This plate closes the base of a tabletop robot and joins the shoulder motor to the shoulder gear. Datum: shoulder axis, z = 0 on the base's top face, x forward.

- Base: top face x −82 to 46, y ±52, with an 80 mm bore on the axis; M5 threads at x 36, −40, −68, y ±44; a 4 mm dowel at (−56, 44).
- Motor, from below, shaft up: flange face at z −11, pilot 50 mm, four M4 on a 70 mm circle at 45°.
- Gear's fixed ring, from above: face at z 5, 70 mm across, twelve M3 threads on a 62 mm circle. Grease must stay in; the ring's face brings its own O-ring, 54 × 1, which seals on the plate inside the screws.
- The gear's turning ring, 90 mm across, has screw heads that reach down to z 12.
- Home sensor M8 × 1, upright at (−60, −28).
- Loads: 71 N m peak torque; in a crash the arm's stop hits the long side with 20 kN.
- 1,000 a year.

Motor and gear must share one axis, so one solid piece carries both seats. I mill it from 6061, the gear's seat and the motor's pilot bore being cut from the same side.

The plate is 11 mm thick, 1 mm below the turning ring's screw heads. An 11 mm deep spigot centres in the base's bore and puts the motor's face at z −11. The gear sits 6 mm deep in a 70 mm recess. In a crash the 20 kN runs from the plate's side to that recess: 20,000 / (70 × 5) = 57 MPa, which 6061 carries.

The gear's M3 screws come from below. Their heads are sunk 6 mm, clear of the motor's flange, and 10 mm of metal stays beneath them. The motor's M4 threads are 9 mm deep and blind, so they don't open into the gear. A 1.4 mm chamfer at the pilot bore's mouth takes an O-ring. Six clearance holes and a blind dowel hole place the plate on the base.

The part in CadQuery (millimetres):

```python
"""Top plate. The shoulder's motor flange; z = 0 lies on the base."""

import math
import cadquery as cq


def polar(radius, angle):
    return radius * math.cos(math.radians(angle)), radius * math.sin(math.radians(angle))


def pairs(xs, y):
    return [(x, side * y) for x in xs for side in (-1, 1)]


PITCH = {3: 0.5, 4: 0.7, 5: 0.8, 8: 1.25, 16: 1.5}
CLEAR = {3: 3.4, 4: 4.5, 5: 5.5, 8: 9}
SINK = {3: 6, 4: 7.5, 5: 9.5, 8: 14}
FIT = 0.04
LEAD_IN = 0.5
DOWEL_D = 4
DOWEL_HOLE = 6
DOWEL_DRILL = 3.8
EDGE_BREAK = 0.3  # on cut edges that a hand meets
BASE_FRONT = 46
BASE_REAR = -82
BASE_W = 104
TOP_T = 11
TOP_SPIGOT_D, TOP_SPIGOT_H, TOP_SINK = 80, 11, 6
TOP_SCREWS = pairs((36, -40, -68), 44)
TOP_DOWEL = [(-56, 44)]
SHOULDER_GEAR_RIGID, SHOULDER_GEAR_RIGID_PCD, SHOULDER_GEAR_SCREWS = 70, 62, 12
RIGID_SEAT = 6
O_CHAMFER = 1.4
SHOULDER_SERVO_PILOT, SHOULDER_SERVO_PCD = 50, 70
J1_HOME_R = 66
J1_SENSOR = polar(J1_HOME_R, -155)
SENSOR_D = 8

BASE = cq.Workplane("XY")
TOP = cq.Workplane("XY", origin=(0, 0, TOP_T))
SPIGOT_END = cq.Workplane("XY", origin=(0, 0, -TOP_SPIGOT_H))


def rigid_screws(body, d, depth):
    return (
        body.copyWorkplane(SPIGOT_END)
        .polarArray(SHOULDER_GEAR_RIGID_PCD / 2, 0, 360, SHOULDER_GEAR_SCREWS)
        .circle(d / 2)
        .cutBlind(depth)
    )


def servo_screws(body, d, depth):
    return (
        body.copyWorkplane(SPIGOT_END)
        .polarArray(SHOULDER_SERVO_PCD / 2, 45, 360, 4)
        .circle(d / 2)
        .cutBlind(depth)
    )


spigot = (
    cq.Workplane("XY")
    .circle((TOP_SPIGOT_D - FIT) / 2)
    .extrude(-TOP_SPIGOT_H)
    .faces("<Z").edges().chamfer(LEAD_IN)
)

plate = (
    cq.Workplane("XY")
    .center((BASE_FRONT + BASE_REAR) / 2, 0)
    .rect(BASE_FRONT - BASE_REAR, BASE_W)
    .extrude(TOP_T)
    .edges("|Z").fillet(1)
    .faces(">Z").edges().chamfer(LEAD_IN)
    .faces("<Z").edges().chamfer(EDGE_BREAK)
    .union(spigot)
)

# Bores with a lead-in.
plate = (
    plate.copyWorkplane(TOP)
    .circle(SHOULDER_GEAR_RIGID / 2)
    .cutBlind(-RIGID_SEAT)
    .faces(">Z").edges(cq.selectors.RadiusNthSelector(-1)).chamfer(LEAD_IN)
)
plate = (
    plate.copyWorkplane(SPIGOT_END)
    .circle(SHOULDER_SERVO_PILOT / 2)
    .cutBlind(TOP_SPIGOT_H + TOP_T)
    .faces("<Z").edges(cq.selectors.RadiusNthSelector(0)).chamfer(O_CHAMFER)
)

plate = rigid_screws(plate, CLEAR[3], TOP_SPIGOT_H + TOP_T)
plate = rigid_screws(plate, SINK[3], TOP_SINK)

# Blind threads; the tap drill goes three pitches further.
plate = servo_screws(plate, 4, 9)
plate = servo_screws(plate, 4 - PITCH[4], 9 + 3 * PITCH[4])

plate = (
    plate.copyWorkplane(TOP)
    .pushPoints(TOP_SCREWS)
    .circle(CLEAR[5] / 2)
    .cutBlind(-TOP_T)
    .copyWorkplane(TOP)
    .pushPoints([J1_SENSOR])
    .circle(SENSOR_D / 2)
    .cutBlind(-TOP_T)
    .copyWorkplane(BASE)
    .pushPoints(TOP_DOWEL)
    .circle(DOWEL_D / 2)
    .cutBlind(DOWEL_HOLE)
    .copyWorkplane(BASE)
    .pushPoints(TOP_DOWEL)
    .circle(DOWEL_DRILL / 2)
    .cutBlind(DOWEL_HOLE + 1)
)

result = plate
```
